Two of these open each finger joint of a prosthetic hand, one on either side of the joint's tongue. Each sits in a gap 2.7 mm wide, over a flange 8.6 mm across and inside a recess 11 mm across. One end bears on the fixed link and the other on the moving link, both on the back of the joint, at 5.35 mm from the pin's axis. With the joint straight, each must give about 10 N mm so that it pulls the tendon back; the joint then closes by 90 degrees. A year's hands take 400.

Ten newton-millimetres in a ring-shaped gap suits a torsion spring, coiled from 0.5 mm spring wire. Four turns on a 10.2 mm mean diameter give 206,000 x 0.5⁴ / (64 x 10.2 x 4) = 4.9 N mm per radian, so 115 degrees of preload make the 10 N mm. The shape shown is the fitted one, with both 5 mm legs lying along the back in opposite directions.

Outside it measures 10.7 mm, inside the 11 mm recess. Closing the joint winds it up by a quarter turn. The inside then shrinks to about 9.1 mm, still clear of the flange, and the length grows from 2.54 to about 2.67 mm, still within the gap. That is why the pitch is only 0.51 mm.

Closed, the wire carries 17.6 N mm, or about 1440 MPa. This is high, so it needs hard-drawn wire and a life test.

The part in CadQuery (millimetres):

```python
"""Return spring. Torsion spring, right-handed about z; both legs lie on the back of the joint."""

import cadquery as cq

SPRING_WIRE = 0.5
SPRING_R = 5.1
SPRING_TURNS = 4
SPRING_PITCH = 0.51
SPRING_LEG = 5

height = SPRING_TURNS * SPRING_PITCH

coil = []
for k in range(2 * SPRING_TURNS):
    half_turn = cq.Wire.makeHelix(
        SPRING_PITCH,
        SPRING_PITCH / 2,
        SPRING_R,
        center=cq.Vector(0, 0, -height / 2 + k * SPRING_PITCH / 2),
    ).rotate(cq.Vector(0, 0, 0), cq.Vector(0, 0, 1), 90 + 180 * k)
    coil.extend(half_turn.Edges())

coil_start, start_dir = coil[0].positionAt(0), coil[0].tangentAt(0)
coil_end, end_dir = coil[-1].positionAt(1), coil[-1].tangentAt(1)
leg_start = coil_start - start_dir * SPRING_LEG

first = cq.Edge.makeLine(leg_start, coil_start)
last = cq.Edge.makeLine(coil_end, coil_end + end_dir * SPRING_LEG)
path = cq.Wire.assembleEdges([first, *coil, last])

result = (
    cq.Workplane(cq.Plane(origin=leg_start, normal=start_dir))
    .circle(SPRING_WIRE / 2)
    .sweep(path, transition="transformed")
)
```
